This gear feeds the last and most heavily loaded mesh of a steering servo. It turns freely on a fixed, hardened pin, 1.2 mm across, at up to 350 rpm.

Underside at z = 0; a gear hub 2.4 mm across supports it at z −0.02, and a fixed boss lies above at z 6.9. The input is an acetal pinion with 8 teeth, module 0.4, shift +0.6, reaching z 2.3; the ratio is 3.375:1. The output is a PA6-GF30 wheel with 21 teeth, module 0.5, shift −0.1, 11.34 mm across, from z 2.5 to 6.6; the ratio is 3:1. Both turn on one axis, 7.145 mm off. Pressure angle 20°. The room is 11.9 mm wide.

A stall puts 73 mN m through it at 4.8 V and a quarter more at 6 V. Grease, some damp. 200,000 pieces a year.

Seven teeth have to carry the whole load. The base radius of a 7-tooth, module 0.5 pinion is 1.64 mm, so 73 mN m makes 44 N on a tooth, and 55 N at 6 V. I estimate about 65 MPa at the roots, and a quarter more at 6 V. Unfilled acetal bears only about 65, so the gear is PBT-GF30, good for about 130. That also pairs unlike plastics in both meshes.

The 27-tooth wheel is 2.1 mm thick and 11.5 mm across, which fits the room. The pinion runs up to 6.65 mm and covers the output wheel's full face. A hub 2.4 mm across ends at 6.8 mm, leaving 0.1 mm under the boss.

The 1.24 mm bore runs the full height, which steadies the gear against a load near its top.

It is moulded in one piece. Three pin gates sit in 0.3 mm wells under the wheel, so their stubs clear the gear below.

The model, in CadQuery:

```python
"""Third gear."""

import math
import cadquery as cq

WALL = 1.0
UPPER_SEAM = 19.5
RUNNING_PLAY = 0.04  # on the diameter of each bearing on steel; ground core pins form the bores, and are fitted to 0.01
SMALL_LEAD_IN = 0.15
CROWN_H = 10.5
PIN_BOSS_H = 0.9
DECK_Z = 18.2


class Teeth:
    def __init__(self, count, shift, foot_d, tip_d):
        self.count, self.shift, self.foot_d, self.tip_d = count, shift, foot_d, tip_d


class Mesh:
    def __init__(self, module, pinion, wheel, width, way):  # way: from the pinion to its wheel, in degrees
        self.module, self.pinion, self.wheel, self.width, self.way = module, pinion, wheel, width, way


FIRST = Mesh(0.2, Teeth(10, 0.5, 1.88, 2.56), Teeth(57, -0.8, 10.87, 11.5), 0.8, 0)  # motor to first gear
SECOND = Mesh(0.3, Teeth(10, 0.5, 2.82, 3.85), Teeth(37, -0.22, 10.62, 11.6), 1.1, 0)
THIRD = Mesh(0.4, Teeth(8, 0.6, 2.98, 4.34), Teeth(27, -0.22, 10.24, 11.5), 2.1, 180)
LAST = Mesh(0.5, Teeth(7, 0.4, 3.24, 4.81), Teeth(21, -0.1, 9.89, 11.34), 4.1, 0)  # third gear to output
PRESSURE_ANGLE = math.radians(20)
THINNING = 0.015  # off each tooth; with the shifts it leaves 0.03 to 0.04 of backlash at these centres
FLANK_POINTS = 6
DECK_GAP = 0.3
WHEEL_GAP = 0.4
END_PLAY = 0.1
FIRST_Z = DECK_Z + DECK_GAP
SECOND_Z = FIRST_Z + FIRST.width + WHEEL_GAP
THIRD_Z = SECOND_Z + SECOND.width + WHEEL_GAP
CEILING_Z = UPPER_SEAM + CROWN_H - WALL
THRUST_D, THRUST_H = 2.4, 0.15
WELL_D, WELL_DEPTH, WELL_R, WELLS, WELL_ANGLE = 1.2, 0.3, 2.7, 3, 60  # each gate breaks off in a well, below the running face
PIN_D = 1.2


def seat(d, depth, lead_in=SMALL_LEAD_IN):
    """A full round seat or bearing from z = 0 upward, without draft."""
    return (
        cq.Workplane("XZ")
        .polyline([(0, 0), (d / 2 + lead_in, 0), (d / 2, lead_in), (d / 2, depth), (0, depth)])
        .close()
        .revolve(360, (0, 0, 0), (0, 1, 0))
    )


def gear_outline(mesh, teeth, first_tooth):
    """Involute spur teeth with full round roots; the first points that many degrees from +x."""
    pitch_r = mesh.module * teeth.count / 2
    base_r = pitch_r * math.cos(PRESSURE_ANGLE)
    thickness = mesh.module * (math.pi / 2 + 2 * teeth.shift * math.tan(PRESSURE_ANGLE)) - THINNING

    def involute(angle):
        return math.tan(angle) - angle

    def flank_angle(r):
        return math.acos(min(base_r / r, 1))

    def half_tooth(r):
        return thickness / (2 * pitch_r) + involute(PRESSURE_ANGLE) - involute(flank_angle(r))

    def point(r, angle):
        return cq.Vector(r * math.cos(angle), r * math.sin(angle), 0)

    foot_r, tip_r = teeth.foot_d / 2, teeth.tip_d / 2
    radii = [foot_r + (tip_r - foot_r) * (k / (FLANK_POINTS - 1)) ** 1.5 for k in range(FLANK_POINTS)]
    step = 2 * math.pi / teeth.count
    edges = []
    for at in (math.radians(first_tooth) + k * step for k in range(teeth.count)):
        rising = [point(r, at - half_tooth(r)) for r in radii]
        falling = [point(r, at + half_tooth(r)) for r in reversed(radii)]
        inward = point(-1, at + half_tooth(foot_r) - flank_angle(foot_r))
        edges += [
            cq.Edge.makeSpline(rising),
            cq.Edge.makeLine(rising[-1], falling[0]),
            cq.Edge.makeSpline(falling),
            cq.Edge.makeTangentArc(falling[-1], inward, point(foot_r, at + step - half_tooth(foot_r))),
        ]
    return cq.Wire.assembleEdges(edges)


def pinion_outline(mesh):
    """A tooth points at the wheel."""
    return gear_outline(mesh, mesh.pinion, mesh.way)


def wheel_outline(mesh):
    """A gap faces the pinion."""
    return gear_outline(mesh, mesh.wheel, mesh.way + 180 + 180 / mesh.wheel.count)


def gate_well():
    """From z = 0 upward."""
    return cq.Solid.makeCone(WELL_D / 2, WELL_D / 2 - WELL_DEPTH / 3, WELL_DEPTH)


driven = THIRD
driving = LAST
height = CEILING_Z - PIN_BOSS_H - THIRD_Z - END_PLAY
shaft_d = PIN_D

wheel = cq.Workplane("XY").add(wheel_outline(driven)).toPending().extrude(driven.width)
pinion = cq.Workplane("XY").add(pinion_outline(driving)).toPending().extrude(height - THRUST_H)
thrust = cq.Workplane("XY").circle(THRUST_D / 2).extrude(height)
wells = (
    cq.Workplane("XY")
    .polarArray(WELL_R, WELL_ANGLE, 360, WELLS)
    .eachpoint(lambda loc: gate_well().moved(loc))
)

result = (
    wheel.union(pinion)
    .union(thrust)
    .cut(wells)
    .cut(seat(shaft_d + RUNNING_PLAY, height))
)
```
